A balancing spindle hangs in this plate, which lets it yield along x only, against a force sensor. Datum: spindle axis; deck surface z = 0.

- Spindle cartridge: 99.98 mm land; 134 mm flange resting at z = 40, with four M6 on a 120 mm circle at 45°.
- Deck: opening 232 × 206 mm; M12 at x ±70, y ±122; 8 mm dowels at (102, 122) and (−102, −122).
- Tube below, 200 mm outside, 172 inside: six M6 on 186 mm, from 30°.
- Chip shroud on top: two M5 on 188 mm, at 120° and 300°.
- Sensor, 20 mm across, 10 thick, with a 5 mm spigot: on the +x side at z = 20. An M12 screw preloads it with about 1 kN; another, opposite, stops the spindle after 0.1 mm.
- Drilling adds 2,000 N downward and 1,500 N along y.
- 12 a year.

One direction must be soft and all others stiff, without play. So the plate is its own spring: slots free a 140 mm inner ring except for two webs along y, each 2 mm thick, 22 mm long and as deep as the plate, 40 mm.

Bending them 0.07 mm gives the preload: 2 × 12 × 210,000 × 26.7 / 22³ × 0.07 = 0.9 kN. A knock adds the 0.1 mm to the stop, and the webs then see 3 × 210,000 × 2 × 0.17 / 22² = 440 MPa. Mild steel would yield, so I take heat-treated 42CrMo4. The drill's 1,500 N runs along the webs and adds only 1,500 / (2 × 2 × 40) = 9 MPa.

The slots are 12 mm wide, and a flat on the ring makes room for the sensor. A 5 mm hole in that flat keeps it in place.

The plate, 240 × 280 mm, is sawn from ground flat stock, drilled and milled. The slots are wire-cut, since a milling cutter would push such thin webs aside.

The model, in build123d:

```python
"""Upper suspension plate."""

import math
from collections import namedtuple
from build123d import *

X = Vector(1, 0, 0)
Z = Vector(0, 0, 1)
CUT = Mode.SUBTRACT
Chamfer = namedtuple("Chamfer", "size")
BOTH = (-1, 1)
CLEAR = {3: 3.4, 4: 4.5, 5: 5.5, 6: 6.6, 8: 9, 10: 11, 12: 13.5, 16: 17.5}


def at(origin, z=Z, x=None):
    """The place whose z axis, and if it matters x axis, point as given."""
    return Location(Plane(origin, x_dir=x, z_dir=z))


def span(size):
    """From and to; a single number is a width about zero."""
    return sorted(size) if isinstance(size, tuple) else (-size / 2, size / 2)


def grid(xs, ys, zs):
    """Points at every combination; each of the three is a number or several."""
    xs, ys, zs = (v if isinstance(v, (tuple, list)) else (v,) for v in (xs, ys, zs))
    return [(x, y, z) for x in xs for y in ys for z in zs]


def pair(apart, middle=0):
    return (middle - apart / 2, middle + apart / 2)


def raised(points, z):
    return [(x, y, z) for x, y, _ in points]


def ring(d, count, z, start=0, centre=(0, 0)):
    turns = [math.radians(start + 360 * k / count) for k in range(count)]
    return [(centre[0] + d / 2 * math.cos(a), centre[1] + d / 2 * math.sin(a), z) for a in turns]


def block(xs, ys, zs, mode=Mode.ADD):
    (x0, x1), (y0, y1), (z0, z1) = span(xs), span(ys), span(zs)
    with Locations((x0, y0, z0)):
        Box(x1 - x0, y1 - y0, z1 - z0, align=Align.MIN, mode=mode)


def rods(d, starts, way, length, mode=Mode.ADD):
    with Locations(*[at(start, way) for start in starts]):
        Cylinder(d / 2, length, align=(Align.CENTER, Align.CENTER, Align.MIN), mode=mode)


def drill(d, starts, way, depth):
    rods(d, starts, way, depth, CUT)


def disc(d, zs, mode=Mode.ADD, centre=(0, 0)):
    z0, z1 = span(zs)
    rods(d, [(*centre, z0)], Z, z1 - z0, mode)


def outline(*corners):
    """A sketch through corners (u, v), (u, v, radius) or (u, v, chamfer)."""
    with BuildSketch() as sketch:
        Polygon(*[corner[:2] for corner in corners], align=None)
        for u, v, edge in (corner for corner in corners if len(corner) == 3):
            vertex = sketch.vertices().sort_by_distance((u, v, 0))[0]
            if isinstance(edge, Chamfer):
                chamfer(vertex, edge.size)
            else:
                fillet(vertex, edge)
    return sketch.sketch


def rounded(us, vs, radius):
    (u0, u1), (v0, v1) = span(us), span(vs)
    return outline((u0, v0, radius), (u1, v0, radius), (u1, v1, radius), (u0, v1, radius))


def prism(plane, sketch, along, mode=Mode.ADD):
    """Extrudes a sketch on Plane.XY, XZ or YZ between two values of the third coordinate."""
    start, end = span(along)
    way = Vector(*(abs(c) for c in plane.z_dir))
    extrude(Pos(way * start) * (plane * sketch), amount=end - start, dir=way, mode=mode)


def turned(*corners, mode=Mode.ADD):
    """Revolves corners (diameter, z), with a radius or chamfer as a third value, about z."""
    revolve(Plane.XZ * outline(*[(corner[0] / 2, *corner[1:]) for corner in corners]), Axis.Z, mode=mode)


DOWEL_D, DOWEL_L = 8, 40
UPPER_PLATE = (240, 280, 40)
SPACER_L = 100
SPACER_BOLTS = ring(186, 6, 0, 30)
LOWER_T = 35
RING_D, SLOT_W, WEB_T, WEB_Y = 140, 12, 2, (62, 84)  # the sprung inner ring, the slots round it, the two leaf webs along y
UPPER_SEAT = 100
SENSOR_X = 68
SENSOR_SPIGOT_D = 5
SENSOR_SPIGOT_L = 3
SENSOR_Z = (UPPER_PLATE[2] / 2, -SPACER_L - LOWER_T / 2)
SUSPENSION_BOLTS = grid(pair(140), pair(244), 20)
SUSPENSION_DOWELS = [(s * 102, s * 122, -DOWEL_L / 2) for s in BOTH]
CARTRIDGE_BOLTS = ring(120, 4, UPPER_PLATE[2], 45)
SHROUD_SCREWS = ring(188, 2, UPPER_PLATE[2], 120)


def flexure(zs, bore, sensor_z):
    """Frees the inner ring but for its two webs, gives it the sensor's flat and centring hole, and the plate the threads of preload and stop screw."""
    z0, z1 = zs
    turned((RING_D, z0), (RING_D + 2 * SLOT_W, z0), (RING_D + 2 * SLOT_W, z1), (RING_D, z1), mode=CUT)
    block(WEB_T + SLOT_W, RING_D + 3 * SLOT_W, zs)
    for x, y, _ in grid(pair(WEB_T + SLOT_W), pair(sum(WEB_Y)), 0):
        prism(Plane.XY, rounded(pair(SLOT_W, x), pair(WEB_Y[1] - WEB_Y[0], y), 2), zs, CUT)
    disc(bore, zs, CUT)
    turned((0, z1), (bore + 2, z1), (bore, z1 - 1), (0, z1 - 1), mode=CUT)  # lead-in
    block((SENSOR_X, RING_D / 2 + 2), 36, zs, CUT)
    drill(SENSOR_SPIGOT_D, [(SENSOR_X, 0, sensor_z)], -X, SENSOR_SPIGOT_L + 1)
    for s in BOTH:
        drill(12, [(s * (RING_D / 2 + 4), 0, sensor_z)], X * s, 60)


w, h, t = UPPER_PLATE
with BuildPart() as plate:
    prism(Plane.XY, rounded(w, h, 6), (0, t))
    flexure((0, t), UPPER_SEAT, SENSOR_Z[0])
    drill(CLEAR[12], SUSPENSION_BOLTS, -Z, t)
    drill(20, SUSPENSION_BOLTS, Z, t)
    drill(CLEAR[6], SPACER_BOLTS, Z, t)
    drill(11, raised(SPACER_BOLTS, t), -Z, 7)
    drill(6, CARTRIDGE_BOLTS, -Z, 18)
    drill(5, SHROUD_SCREWS, -Z, 16)
    drill(DOWEL_D, raised(SUSPENSION_DOWELS, 0), Z, t)

result = plate.part
```
